A hinged end frame of a loading ramp rests on the ground, and this is one of its two side rails. All positions run outward from the hinge pivot, which lies 70 mm below the rail's top edge. Two 4 mm hinge plates, 30 mm apart, hold the rail between them and reach out to 92 mm; between them turns a lug with an eye of 19.5 mm radius, and a 3 mm plate must fit between that eye and the rail's end. A 3 mm stop plate on the top 15 mm of the rail has its outer face 23 mm inboard of the pivot, and a 3 mm end plate with drain holes has its outer face at 547 mm. Five 25 mm square aluminium rungs stand at 111 mm and then every 104 mm, undersides 47 mm down. The rail sees 515 Nm at the hinge, outdoors; 4,000 are needed a year.

The hinge plates fix the width at 30 mm. I use a hollow D extrusion in 6061-T6, 50 mm deep, with a 6 mm nose, 4.5 mm back and 3 mm sides. At the hinge, where it has no lip, its section modulus is about 6,200 mm³ and it sees 515 / 6.2 = 83 MPa. Near welds the alloy yields at about 115 MPa, which leaves a margin of 1.4.

The hinge end is sawn at 45°, from 20 mm inboard of the pivot at 15 mm depth to 15 mm outboard at the back. That face passes 24.7 mm from the pivot. After the 3 mm plate, the lug's eye keeps about 2 mm of clearance.

A 3 x 5 mm lip along the inner back edge locates the rungs. It starts at 98 mm, which leaves 6 mm beyond the hinge plate for its weld bead and still supports the full width of the first rung. The ground end is sawn square at 544 mm. The rail needs no holes, since it drains through the end plate.

The model, in OpenSCAD:

```openscad
/*
Lower ground rail.

x runs outward from the hinge pivot, y down from the rail's top edge (its round nose), so the pivot is at y = 70.
z runs across the rail, toward the outer hinge plate.
*/

$fn = 96;

RAIL_T = 30;
RAIL_D = 50;
RAIL_R = 0.8;
// thickest where the ramp's bending loads it
SIDE_WALL = 3;
NOSE_WALL = 6;
BACK_WALL = 4.5;
// inside the outer wall; the ramp's upper rails, of the same extrusion, take bumper screws here, this one none
SCREW_RIB_W = 10;
SCREW_RIB_H = 2;
LIP_T = 3;
LIP_H = 5;
NOSE_R = RAIL_T / 2;
STOP = 23;
CAP_T = 3;
GATE_SLANT = 45;
LIP_START = 98;
GATE_START = CAP_T - STOP;
GATE_RUN = (RAIL_D - NOSE_R) * tan(GATE_SLANT);
GROUND_END = 544;
BUMPER_Y = 30;

length = GROUND_END - GATE_START;
eps = 0.01;

// Extrudes a cross-section, drawn in y and z, along x.
module along_x(start, end) {
    translate([start, 0, 0])
        rotate([90, 0, 90])
            linear_extrude(end - start)
                children();
}

// The outline of a rail without its lip or, inside the walls, of its hollow; the sketch's own x is the depth from the nose.
module d_outline(side_wall = 0, nose_wall = 0, back_wall = 0) {
    r = NOSE_R - side_wall;
    back = RAIL_D - back_wall;
    translate([nose_wall + r, 0]) {
        circle(r);
        translate([0, -r])
            square([back - nose_wall - r, 2 * r]);
    }
}

module body() {
    along_x(GATE_START, GROUND_END)
        difference() {
            d_outline();
            translate([RAIL_D - RAIL_R, NOSE_R - RAIL_R])
                difference() {
                    square(RAIL_R + eps);
                    circle(RAIL_R);
                }
        }
}

// the lip makes way for the inner hinge plate
module lip() {
    along_x(LIP_START, GROUND_END)
        hull() {
            for (y = [RAIL_D - LIP_T + RAIL_R, RAIL_D - RAIL_R])
                translate([y, -NOSE_R - LIP_H + RAIL_R])
                    circle(RAIL_R);
            translate([RAIL_D - LIP_T, -NOSE_R - 1])
                square([LIP_T, 1 + eps]);
        }
}

module screw_rib() {
    translate([BUMPER_Y - SCREW_RIB_W / 2, NOSE_R - SIDE_WALL - SCREW_RIB_H])
        square([SCREW_RIB_W, SCREW_RIB_H + eps]);
}

module hollow() {
    along_x(GATE_START - eps, GROUND_END + eps)
        offset(r = -RAIL_R)
            offset(r = 2 * RAIL_R)
                offset(delta = -RAIL_R)
                    difference() {
                        d_outline(SIDE_WALL, NOSE_WALL, BACK_WALL);
                        screw_rib();
                    }
}

// the corner beyond the slanted gate end
module gate_cut() {
    over = 1;
    run = over * tan(GATE_SLANT);
    linear_extrude(2 * RAIL_T, center = true)
        polygon([
            [GATE_START - run, NOSE_R - over],
            [GATE_START + GATE_RUN + run, RAIL_D + over],
            [GATE_START - run, RAIL_D + over]
        ]);
}

difference() {
    union() {
        body();
        lip();
    }
    hollow();
    gate_cut();
}
```
